Each of our helium compressors has two 1/4 inch flare ends that must be closed when not in use: the helium inlet on the front and an oil filling point inside. One cap should serve both, so 800 are needed a year.

Lengths run from the tip of the male end. Its 45° cone grows from 5.4 mm diameter at the tip to 9.33 mm at 1.97 mm behind it. The 7/16-20 UNF thread begins 5.3 mm behind the tip. Nothing may reach more than 16 mm back, where the oil fitting has its shoulder, or more than 13 mm ahead, where a cover passes.

The cap holds back helium or oil at up to 30 bar and must seal again after every refill. It is tightened with a spanner to 10 N m. Room temperature is 10 to 38 °C.

A cap that comes off at every refill should have no loose seal to lose or age. This one seals metal on metal: a 90° cone inside it lies on the whole cone of the male end.

I turn it from 14.29 mm hexagon bar in brass C360. Brass is soft enough to bed on the seat, and the bar brings the spanner flats with it. Over the thread the hexagon keeps 80 mm² of metal. Tightening pulls with about 10 / (0.2 × 0.0111) = 4.5 kN, or 56 MPa there. Against that, gas at 30 bar pushes with only 3 × 68 = 205 N.

The skirt reaches 10.3 mm behind the tip, so 5 mm of thread overlap, more than three turns, and the shoulder stays clear. The closed end stands 5.3 mm ahead of the tip and leaves over 7 mm to the cover. Beyond the hexagon it is round, 14 mm across, with a softened edge for the fingers. The cap is nickel plated.

CAD program (FreeCAD, mm):

```python
"""Refill cap. The tip of the male end lies at z = 30.3, and the cap's closed end points up."""

import math
import FreeCAD as App
import Part
from FreeCAD import Vector

UP = Vector(0, 0, 1)
FLARE_THREAD = (11.11, 1.27)  # 7/16-20 UNF of the 1/4 inch SAE J513 flare
FLARE_APEX = 33
FLARE_BASE_R = FLARE_THREAD[0] / 2 - 0.7 * FLARE_THREAD[1]
CAP_HEX, CAP_FROM, CAP_TO, CAP_THREAD_END, CAP_SEAT_Z = 14.287, 20, 35, 26.3, FLARE_APEX - FLARE_BASE_R
CAP_RIM_D, CAP_RIM_L, CAP_BOSS_D, CAP_BOSS_H = 14, 5, 7, 0.6


def core_d(thread):
    """The stock drill for a tapped hole."""
    return round(thread[0] - thread[1], 1)


def disc(d, z0, z1):
    return Part.makeCylinder(d / 2, z1 - z0, Vector(0, 0, z0))


def turn(profile):
    """Revolves a closed profile of (radius, z) about the z axis."""
    points = [Vector(r, 0, z) for r, z in profile]
    return Part.Face(Part.makePolygon(points + points[:1])).revolve(Vector(0, 0, 0), UP, 360)


def hexagon(flats, z0, z1):
    """A hexagon whose corners are turned off at 30 degrees."""
    r, drop = flats / 2, min(flats / 10 * math.tan(math.radians(30)), (z1 - z0) / 3)
    corner_r = r / math.cos(math.radians(30))
    corners = [
        Vector(corner_r * math.cos(math.radians(a)), corner_r * math.sin(math.radians(a)), z0)
        for a in range(0, 360, 60)
    ]
    prism = Part.Face(Part.makePolygon(corners + corners[:1])).extrude(Vector(0, 0, z1 - z0))
    return prism.common(
        turn([(0, z0), (0.98 * r, z0), (1.18 * r, z0 + drop), (1.18 * r, z1 - drop), (0.98 * r, z1), (0, z1)])
    )


def edges_at(shape, z):
    """The edges whose centres lie at height z."""
    return [e for e in shape.Edges if abs(e.CenterOfMass.z - z) < 1e-4]


cap = hexagon(CAP_HEX, CAP_FROM, CAP_TO - CAP_RIM_L)
cap = cap.fuse(disc(CAP_RIM_D, CAP_TO - CAP_RIM_L, CAP_TO)).removeSplitter()
cap = cap.makeFillet(0.8, edges_at(cap, CAP_TO))
cap = cap.fuse(disc(CAP_BOSS_D, CAP_TO, CAP_TO + CAP_BOSS_H)).removeSplitter()
cap = cap.makeChamfer(0.3, edges_at(cap, CAP_TO + CAP_BOSS_H))
cap = cap.cut(disc(FLARE_THREAD[0], CAP_FROM, CAP_THREAD_END))
cap = cap.cut(disc(core_d(FLARE_THREAD), CAP_FROM, CAP_SEAT_Z))
cap = cap.cut(Part.makeCone(FLARE_BASE_R, 0, FLARE_APEX - CAP_SEAT_Z, Vector(0, 0, CAP_SEAT_Z)))

result = cap.removeSplitter()
Part.show(result)
```
